The bumper of a wrapping robot hangs on a double hinge, so that a push at either end moves it. This link is the middle leaf: one end turns on the chassis, the other carries the bumper's beam. Datum: machine's centreline, and the link's mid-height.
- Hinge bosses, 22 mm outside and 67.2 long, stand upright at 295 mm to each side.
- Between the chassis wall and the beam there is 58 mm. The link needs at least 8 mm of free travel on either side.
- At 254 mm to each side, a 12 mm rod with a spring of 16.5 mm outside passes fore and aft through the link, and must not rub. Each spring bears on the chassis wall through a washer 24 mm across and 2.5 mm thick, which must not stop the link short of its travel.
- Loads: 400 N from a collision, and the bumper's own 100 N hanging on one end.
- Keep within 330 mm of the centreline.
- 1,500 a year; indoors.

The free travel leaves 42 mm of depth, and the bumper's weight wants height. A 40 × 60 × 2 mm box section, standing upright, gives both and leaves 9 mm on each side.

Hanging 100 N on a 590 mm lever is 59 N m. Across the boss holes the upright modulus is about 3,600 mm³, so the stress is 16 MPa, and the end sags by less than 0.2 mm. A 400 N push at mid-span, the harshest reading of a collision, is also 59 N m, on 4,900 mm³: 12 MPa.

The link is sawn to 630 mm, which leaves about 9 mm of tube beyond each boss hole. Those holes are 22.25 mm and go through top and bottom, so the bosses are welded at both walls. The fore-and-aft holes are 26 mm, nearly 5 mm clear all round the springs at rest. The washers set this size: they stand 6.5 mm behind the link, so at full swing the hole at the moving end passes about 2 mm over its washer. It has 1 mm to spare all round, of which the swing takes 0.4 mm and the washer's play on its rod, a 13 mm bore on 12 mm, another 0.5 mm. The 0.1 mm left is less than the welded rods and hinges can be held to, so as drawn a washer may catch the link after 6.5 mm, short of its 8 mm. The holes must be opened to 28 mm, which leaves 1.1 mm. The tube can spare it: 16 mm of wall stays above and below each hole, and so near the bosses the 400 N push bends the link with only 8 N m.

The part in OpenSCAD (millimetres):

```openscad
// Bumper link, drawn along x from its middle, with y toward the machine's nose; BACK and RIGHT only name the x and y axes here.

$fn = 96;

// Rotations that point z along each axis
UP = [0, 0, 0];
BACK = [90, 0, 90];
RIGHT = [-90, 0, 0];
BOTH = [-1, 1];
CHASSIS_HALF = 272;
LINK = [40, 60, 2];
LINK_HALF = 315;
PIVOT_Y = 295;
BUMPER_BOSS = [22, 14, 67.2];
ROD_HOLES = [12.2, 26, 14];
SWITCH_WIDE = 36;
GUIDE_Y = CHASSIS_HALF - SWITCH_WIDE / 2;
eps = 0.1;

module oblong(x0, x1, y0, y1, r = 0) {
    translate([x0, y0])
        offset(r = r) offset(delta = -r)
            square([x1 - x0, y1 - y0]);
}

// Extrudes a sketch drawn in (y, z).
module along_x(x0, x1) {
    translate([x0, 0, 0])
        rotate(BACK)
            linear_extrude(x1 - x0)
                children();
}

// Holes that run reach to either side of the spots.
module holes(spots, d, way = UP, reach = 15) {
    for (s = spots)
        translate(s)
            rotate(way)
                cylinder(d = d, h = 2 * reach, center = true);
}

module box_tube(size, length) {
    wide = size[0];
    high = size[1];
    wall = size[2];
    difference() {
        along_x(0, length)
            oblong(-wide / 2, wide / 2, -high / 2, high / 2, 2 * wall);
        along_x(-eps, length + eps)
            oblong(wall - wide / 2, wide / 2 - wall, wall - high / 2, high / 2 - wall, wall);
    }
}

module link() {
    difference() {
        translate([-LINK_HALF, 0, 0])
            box_tube(LINK, 2 * LINK_HALF);
        holes([for (s = BOTH) [s * PIVOT_Y, 0, 0]], BUMPER_BOSS[0] + 0.25, reach = LINK[1]);
        holes([for (s = BOTH) [s * GUIDE_Y, 0, 0]], ROD_HOLES[1], RIGHT, LINK[0]);
    }
}

link();
```
